- Removable front half of a clamp that holds a plasma torch; the user opens it to change or re-height the torch.
- Datum: the torch's axis at the holder's underside; x sideways, y back, z up.
- Torch: round barrel, 35 mm, glass-fibre epoxy.
- Holder, the fixed rear half: 16 mm high and 56 wide, its flat face at y 1, with M4 threads 12 mm deep at x ±23, z 8. The screws come from the front.
- Loads: 180 N along the barrel. If the nozzle hits something, 400 N sideways at z -137.
- Spatter and heat from the cut below.
- One per machine, 300 a year.

To grip, the two halves must not meet. This one ends at y -1, which leaves a 2 mm gap to the holder for the screws to draw on.

Round the 35 mm bore I leave a 5 mm wall, and on each side an ear for an M4 screw. The ear is 10 mm thick under the head, so an M4 x 20 reaches 8 mm into the holder. Flat seats of 7.5 mm are milled into the fillet between ring and ear, since the head wouldn't sit square there otherwise.

Holding 180 N at a friction of 0.15 takes only 300 N per screw. The crash is harder: 400 x 145 = 58 N m. Both screws sit at mid-height, so the barrel tips on the holder's edge only 8 mm from their line: 58 / 0.008 = 7.25 kN, and with the 400 N itself 7.65 kN, or at least 3.8 kN per screw. An M4 of class 8.8 bears 5 kN.

The shape is milled from 6061-T6, 16 mm high like the holder.

The part in FreeCAD (millimetres):

```python
"""Clamp cap."""

import math

import FreeCAD as App
import Part
from FreeCAD import Vector

CLEAR = {3: 3.4, 4: 4.5, 5: 5.5, 6: 6.6, 8: 9}
TORCH_D = 35
CLAMP_T, CLAMP_W, CLAMP_RING, CLAMP_GAP, CLAMP_EAR, CLAMP_SCREW_X = 16, 56, 45, 1, 12, 23
CLAMP_SEAT_D = 7.5
FRONT = Vector(0, -1, 0)

HOLDER_HOLES = [Vector(side * CLAMP_SCREW_X, CLAMP_GAP, CLAMP_T / 2) for side in (-1, 1)]
CLAMP_SEATS = [hole + FRONT * CLAMP_EAR for hole in HOLDER_HOLES]

# Fillet between ring and ear: centre, ends and middle of its arc
fillet = 4.5
ring = CLAMP_RING / 2
fillet_y = -CLAMP_EAR - fillet
fillet_x = math.sqrt((ring + fillet) ** 2 - fillet_y ** 2)
centre = Vector(fillet_x, fillet_y, 0)
on_ear = Vector(fillet_x, -CLAMP_EAR, 0)
on_ring = centre * (ring / (ring + fillet))
towards_middle = (on_ear - centre) + (on_ring - centre)
towards_middle.normalize()
middle = centre + towards_middle * fillet


def mirrored(p):
    """The same point on the other side of the YZ plane."""
    return Vector(-p.x, p.y, p.z)


bore = Vector(math.sqrt((TORCH_D / 2) ** 2 - CLAMP_GAP ** 2), -CLAMP_GAP, 0)
ear_top = Vector(CLAMP_W / 2, -CLAMP_GAP, 0)
ear_bottom = Vector(CLAMP_W / 2, -CLAMP_EAR, 0)

outline = Part.Wire([edge.toShape() for edge in (
    Part.LineSegment(bore, ear_top),
    Part.LineSegment(ear_top, ear_bottom),
    Part.LineSegment(ear_bottom, on_ear),
    Part.Arc(on_ear, middle, on_ring),
    Part.Arc(on_ring, Vector(0, -ring, 0), mirrored(on_ring)),
    Part.Arc(mirrored(on_ring), mirrored(middle), mirrored(on_ear)),
    Part.LineSegment(mirrored(on_ear), mirrored(ear_bottom)),
    Part.LineSegment(mirrored(ear_bottom), mirrored(ear_top)),
    Part.LineSegment(mirrored(ear_top), mirrored(bore)),
    Part.Arc(mirrored(bore), Vector(0, -TORCH_D / 2, 0), bore),
)])
cap = Part.Face(outline).extrude(Vector(0, 0, CLAMP_T))

for hole, seat in zip(HOLDER_HOLES, CLAMP_SEATS):
    cap = cap.cut(Part.makeCylinder(CLEAR[4] / 2, CLAMP_RING / 2, hole, FRONT))
    cap = cap.cut(Part.makeCylinder(CLAMP_SEAT_D / 2, CLAMP_EAR, seat, FRONT))

result = cap
Part.show(result)
```
